An emergency stop button for a desktop robot needs a stand on a plywood board, firm under a 100 N slap. The button has a 16 mm threaded neck 9.5 mm long, a 20 mm nut 4 mm thick that goes on from below, a 20 x 20 mm contact block and solder tags that end 34 mm below the mounting surface; its two wires leave through a 10 mm hole in the board, 4.4 mm to one side of the button's axis, and pilot holes for 3 mm wood screws lie 21 mm either side of that axis. We need 50 a year.

The tags reach 34 mm down, so the box is 44 mm high, which leaves 10 mm for the wires to turn into the board. Outside it measures 32 x 34 mm with 3 mm walls. The 26 mm inside width leaves 3 mm on each side of the 20 mm nut, too little for fingers, so a small screwdriver in the notches of its rim turns it from the open side while the button is held from above, square to the box: the contact block is 28 mm across its corners and would not fit askew.

One side and the bottom are open. The nut goes on and the tags stay reachable through the side, and the wires drop straight through the board. It prints in PETG with the closed side on the bed and the open side up.

The 3 mm roof leaves enough of the neck for the nut. A 100 N slap, taken harshly as a point load on the 26 mm span beside the hole, gives 650 / 26.7 = 24 MPa, about half of what PETG bears.

Ears 10 mm wide and 7 mm thick take the two countersunk wood screws.

CAD program (build123d, mm):

```python
"""Stop housing."""

from build123d import *

CLEAR = {2.5: 2.9, 3: 3.4, 4: 4.5, 6: 6.6}  # ISO 273, medium
PLAY = 0.2
TRAY_T = 4
TRAY_FOOT_H = 3
STOP_W = 32
STOP_DEPTH = 34
STOP_H = 44
STOP_WALL = 3
STOP_EAR = 10
STOP_D = 16
TRAY_TOP = TRAY_FOOT_H + TRAY_T
LOW = (Align.CENTER, Align.CENTER, Align.MIN)


def post(d, z0, z1, at=((0, 0),), mode=Mode.ADD):
    with Locations(*[(x, y, z0) for x, y in at]):
        Cylinder(d / 2, z1 - z0, align=LOW, mode=mode)


def bore(d, z0, z1, at=((0, 0),)):
    post(d, z0, z1, at, Mode.SUBTRACT)


def block(xs, ys, zs, mode=Mode.ADD):
    with Locations((sum(xs) / 2, sum(ys) / 2, sum(zs) / 2)):
        Box(abs(xs[1] - xs[0]), abs(ys[1] - ys[0]), abs(zs[1] - zs[0]), mode=mode)


def countersink(d, z, way, at=((0, 0),), depth=None):
    """A 90 degree cone of diameter d in the face at z, which looks up (way 1) or down (-1)."""
    depth = depth or d / 2 - 0.5
    with Locations(*[Location((x, y, z), (180 if way > 0 else 0, 0, 0)) for x, y in at]):
        Cone(d / 2, d / 2 - depth, depth, align=LOW, mode=Mode.SUBTRACT)


STOP_EARS = [(side * (STOP_W + STOP_EAR) / 2, 0) for side in (-1, 1)]

half, deep = STOP_W / 2, STOP_DEPTH / 2
with BuildPart() as housing:
    block((-half, half), (-deep, deep), (0, STOP_H))
    block((-half - STOP_EAR, half + STOP_EAR), (-deep, deep), (0, TRAY_TOP))
    block((STOP_WALL - half, half - STOP_WALL), (STOP_WALL - deep, deep), (0, STOP_H - STOP_WALL), Mode.SUBTRACT)
    bore(STOP_D + PLAY, 0, STOP_H)
    bore(CLEAR[3], 0, TRAY_TOP, STOP_EARS)
    countersink(6, TRAY_TOP, 1, STOP_EARS)

result = housing.part
```
